In a two-panel 415 V switchboard, one phase's bar runs from the main breaker past four feeder breakers. It carries 1,391 A, and one is needed per board, 120 a year.

Along the bar, from the first panel's middle:

- At −130 an upright connecting bar, 80 wide, laps it with four M12 bolts on a square of 40.
- At 430 and 1,430 it is held on insulators by M10 bolts.
- At 744, 944, 1,144 and 1,344 a feeder's connection, 30 wide, is bolted on by one M10 from the front.

The next phase's bar is 80 high and centred 120 below; at least 14 of air must remain between them. The board's back stands against a wall, so no nut can be held there once the feeders are fitted. The room is dry and closed. Our plating bath takes 1.5 m.

Copper flat, 80 × 10, matches the connecting bar and leaves 40 of air to the next phase. Its weakest section outside the lap is at the first insulator's 11 mm hole: 1,391 / (69 × 10) = 2.0 A/mm².

The bar runs from −170, which gives the lap its full 80, to 1,460, which is 30 past the last insulator. That makes 1,630, sawn square from stock and drilled in a jig.

Since nothing can be reached from behind, the four feeder holes are tapped M10 through the full 10 mm, and their bolts need no nuts. The lap has four 13.5 holes.

At 1,630 the bar is too long for the plating bath. Cut at 1,244, between the last two feeders, its longer piece would be 1,414 and fit, and the joint would carry only the last feeder's current. But that joint would need a splice plate and bolts of its own, only to gain plating that a dry room does not call for, so the bar stays whole and bare. In a dry room bare copper serves, but its joint faces must be cleaned before they are bolted.

The model, in build123d:

```python
"""Busbar L3."""

from build123d import *

BACK = (0, 1, 0)
CUT = Mode.SUBTRACT


def row(count, pitch, middle=0):
    return [middle + (i - (count - 1) / 2) * pitch for i in range(count)]


def span(size, middle=0):
    return (middle - size / 2, middle + size / 2)


CLEAR = {6: 6.6, 8: 9, 10: 11, 12: 13.5, 16: 17.5}
BAR_W, BAR_T, LAP = 80, 10, 40  # bar end 80: four holes of 13.5 on a square of LAP
LV_CUBICLE = (1000, 700, 2000)
ACB_POLES = row(3, 130)[::-1]
NEUTRAL_LAP, UPRIGHT_X = 290, 430
MCCB_XS = row(4, 200)
MCCB_POLES = row(3, 44)


def block(xs, ys, zs, mode=Mode.ADD):
    with Locations([(min(xs), min(ys), min(zs))]):
        Box(*(abs(b - a) for a, b in (xs, ys, zs)), align=Align.MIN, mode=mode)


def bosses(d, places, way, length, mode=Mode.ADD):
    with Locations([facing(p, way) for p in places]):
        Cylinder(d / 2, length, align=(Align.CENTER, Align.CENTER, Align.MIN), mode=mode)


def holes(d, places, way, depth):
    bosses(d, places, way, depth, CUT)


def facing(at, way):
    """The place at a point, with its z axis along a way."""
    return Plane(origin=at, z_dir=way).location


def lap(at, way):
    """The four bolt places of a bar joint that faces along a way."""
    return [tuple((facing(at, way) * Pos(u, v)).position) for u in row(2, LAP) for v in row(2, LAP)]


def lap_holes(at, way):
    holes(CLEAR[12], lap(Vector(at) - Vector(way) * BAR_T / 2, way), way, BAR_T)


def busbar_taps(i):
    return [(LV_CUBICLE[0] + x + [0, *MCCB_POLES][i], -BAR_T / 2, 0) for x in MCCB_XS]


i = 3

start, pitch = [NEUTRAL_LAP, *ACB_POLES][i], LV_CUBICLE[0]
with BuildPart() as p:
    block((start - BAR_W / 2, pitch + UPRIGHT_X + 30), span(BAR_T), span(BAR_W))
    lap_holes((start, 0, 0), BACK)
    holes(CLEAR[10], [(UPRIGHT_X + x, -BAR_T / 2, 0) for x in (0, pitch)], BACK, BAR_T)
    holes(10, busbar_taps(i), BACK, BAR_T)

result = p.part
```
